Two small motors in each launcher need the same first gear, 24,000 a year in all. It turns a 72-tooth plastic wheel at one sixth of motor speed.

The wheel has module 0.5, 20 degrees, profile shift -0.3 and a 3 mm face; centres are 21 mm apart. Both motors have a knurled 2 mm shaft. From the motor's mounting face:
- first motor: shaft ends at 9.5 mm, wheel lies from 4.5 to 7.5, a wall ends at 2.5;
- second motor: shaft ends at 7, wheel lies from 2.8 to 5.8, a wall ends at 2.

The first motor must come out through a 7.7 mm hole with the gear still on. That hole lies 7.5 mm beside the shaft, and a 3.6 mm slot joins it to the motor's seat; the motor's bearing boss, 1.7 mm high, must be drawn out of the wall before the motor can slide across. Speed is up to 6,500 rpm; stall torque reaches 12 mN m. The grease is silicone, the air dusty, and the gear must never slip on its shaft.

One sixth of 72 gives 12 teeth. At 20 degrees, so few teeth would be undercut at the root; a profile shift of +0.3 just avoids it and, with the wheel's -0.3, keeps the centres at 21 mm. The tip diameter becomes 7.3 mm, which passes the 7.7 mm hole.

Stall puts 12 / 3 = 4 N on a tooth, so strength is no problem. Holding on the shaft is. I use brass with a 1.95 mm bore, pressed on the knurled 2 mm shaft. A plastic gear would creep and loosen there. About 1.5 mm of metal remains between bore and tooth root.

The length is 4.5 mm: it covers the 3 mm wheel with some error in the press depth, and still fits between wall and shaft end on the shorter motor. On the first motor, press it on until it starts 4.4 mm from the mounting face. Below 2.5 + 1.7 = 4.2 mm it would meet the wall before the boss is out, and the motor could not slide to its hole; above 4.5 mm it would no longer cover the whole wheel. On the second motor it starts at 2.3 mm. The blank is turned and drilled in one chucking, so that bore and outside agree, and then hobbed.

The part in CadQuery (millimetres):

```python
"""Motor pinion."""

import math
import cadquery as cq

FINE = 0.5
SMALL = 12
SHIFT = 0.3
BACKLASH = 0.07
MOTOR_PINION_W = 4.5
GEAR_PIN = 2
PINION_BORE = GEAR_PIN - 0.05


def polar(radius, angle):
    return radius * math.cos(math.radians(angle)), radius * math.sin(math.radians(angle))


def teeth(module, count, shift):
    """A closed outline of involute teeth, 20 degrees, with one tooth on +x."""
    pressure, pitch = math.radians(20), module * count / 2
    base, root, tip = pitch * math.cos(pressure), pitch + module * (shift - 1.25), pitch + module * (shift + 1)
    involute = lambda a: math.tan(a) - a
    thick = module * (math.pi / 2 + 2 * shift * math.tan(pressure)) - BACKLASH
    half = lambda r: math.degrees(thick / 2 / pitch + involute(pressure) - involute(math.acos(min(base / r, 1))))
    start = max(base, root)
    flank = [start, start + 0.4 * (tip - start), tip]
    outline = cq.Workplane("XY").moveTo(*polar(root, -half(root)))
    for k in range(count):
        middle = 360 * k / count
        up = [polar(r, middle - half(r)) for r in flank]
        down = [polar(r, middle + half(r)) for r in flank[::-1]]
        if start > root:
            outline = outline.lineTo(*up[0])
        outline = outline.threePointArc(*up[1:]).lineTo(*down[0]).threePointArc(*down[1:])
        if start > root:
            outline = outline.lineTo(*polar(root, middle + half(root)))
        if k < count - 1:
            outline = outline.lineTo(*polar(root, middle + 360 / count - half(root)))
    return outline.close()


result = (
    teeth(FINE, SMALL, SHIFT)
    .extrude(MOTOR_PINION_W)
    .faces(">Z")
    .workplane(origin=(0, 0, 0))
    .hole(PINION_BORE)
)
```
